Design the axle for a climbing wheel on a skid-steered robot. It is driven by chain inside the hull and carries the wheel outside. Distances are from the robot's middle plane.

- 6004 bearing (20 × 42 × 12) at 75 to 87. The axle must float in it by 1 mm.
- 6005 bearing (25 × 47 × 12) at 145 to 157. It locates the axle both ways.
- Lip seal 30 × 47 × 6 at 160.5 to 166.5.
- Double sprocket, bore 25, at 90 to 134, with an 8 × 7 × 40 key.
- Aluminium wheel hub, bore 25, at 169 to 205, with an 8 × 7 × 32 key. A 3 mm washer and a thin M20 × 1.5 nut, 10 mm high, clamp it.
- Peak torque 135 N·m; 760 N on the wheel at 182.
- Wet grit outside.
- 100 a year.

Everything inboard has to slide on from the inner end, so the diameters rise outwards: 19.99 mm for the small bearing, 24.98 under the sprocket, and 25.01 only over the last 12 mm, where the 6005 is pressed on. A 29.95 mm collar stops that bearing on one side, and a circlip in a 23.9 mm groove on the other. The collar is also the ground track for the seal and the shoulder for the hub.

The 20 mm land is 13 mm long, which gives the float. The hub's seat ends at 203, 2 mm short of the hub's face, so the nut clamps the hub and not the axle.

At 135 N·m the hub key presses with 10.8 kN. On 24 mm of straight flank and 3 mm of height in the hub, that is 150 MPa, which a strong aluminium hub bears.

I turn the axle from C45, mill two key seats 4 mm deep, harden the collar by induction to 55 HRC, because grit under the seal's lip would groove soft C45, and grind the seats and the collar. Then I mask the axle from its inner end to 167, just past the seal, and zinc plate only the rest. So the last 2 mm of the collar, which stand in the wet, are plated too, and no rust creeps from there under the lip. At assembly the bare steel inboard is oiled, and the seal is packed with grease. On the small bearing's land, 8 µm of zinc would make 20.006 mm of 19.99, and the axle would no longer float. The hub's seat grows from 24.97 to 24.986 mm and still slides into the hub.

The model, in CadQuery:

```python
"""Cleat axle."""

import cadquery as cq

KEY_W = 8
KEY_H = 7
KEY_SEAT = 8.5
SHAFT_CLIP = (23.9, 1.3, 1.2)
HUB_WASHER_T = 3
CLEAT_TO = 205
INNER_SEAT = 75
OUTER_SEAT = 145
END_FLOAT = 1
SPROCKET_Y, SPROCKET_W, RAIL_LAND, SPROCKET_LAND, BEARING_LAND, SEAL_LAND = 90, 22, 19.99, 24.98, 25.01, 29.95
CLEAT_HUB = (169, CLEAT_TO)


def turned(start, outside, edge=0.5):
    """Revolves steps (diameter, up to z) from start; both ends are chamfered."""
    points, z = [(0, start)], start
    for d, to in outside:
        points += [(d / 2, z), (d / 2, to)]
        z = to
    points.append((0, z))
    return (
        cq.Workplane("XZ")
        .polyline(points).close()
        .revolve(360, (0, 0, 0), (0, 1, 0))
        .faces("<Z or >Z").edges().chamfer(edge)
    )


def key_seats(hub):
    """The place and length of an axle's two keys."""
    return [((KEY_SEAT, 0, z), length) for z, length in ((SPROCKET_Y + SPROCKET_W, 40), (sum(hub) / 2 - 1, 32))]


hub = CLEAT_HUB

shaft = turned(INNER_SEAT, [(RAIL_LAND, INNER_SEAT + 12 + END_FLOAT), (SPROCKET_LAND, OUTER_SEAT - SHAFT_CLIP[1]), (SHAFT_CLIP[0], OUTER_SEAT),
                            (BEARING_LAND, OUTER_SEAT + 12), (SEAL_LAND, hub[0]), (24.97, hub[1] - 2), (17.8, hub[1] + 1.5), (20, hub[1] + HUB_WASHER_T + 13)], edge=1)
for place, length in key_seats(hub):
    shaft = shaft.cut(cq.Workplane("YZ", origin=place).slot2D(length, KEY_W, 90).extrude(KEY_H))

result = shaft
```
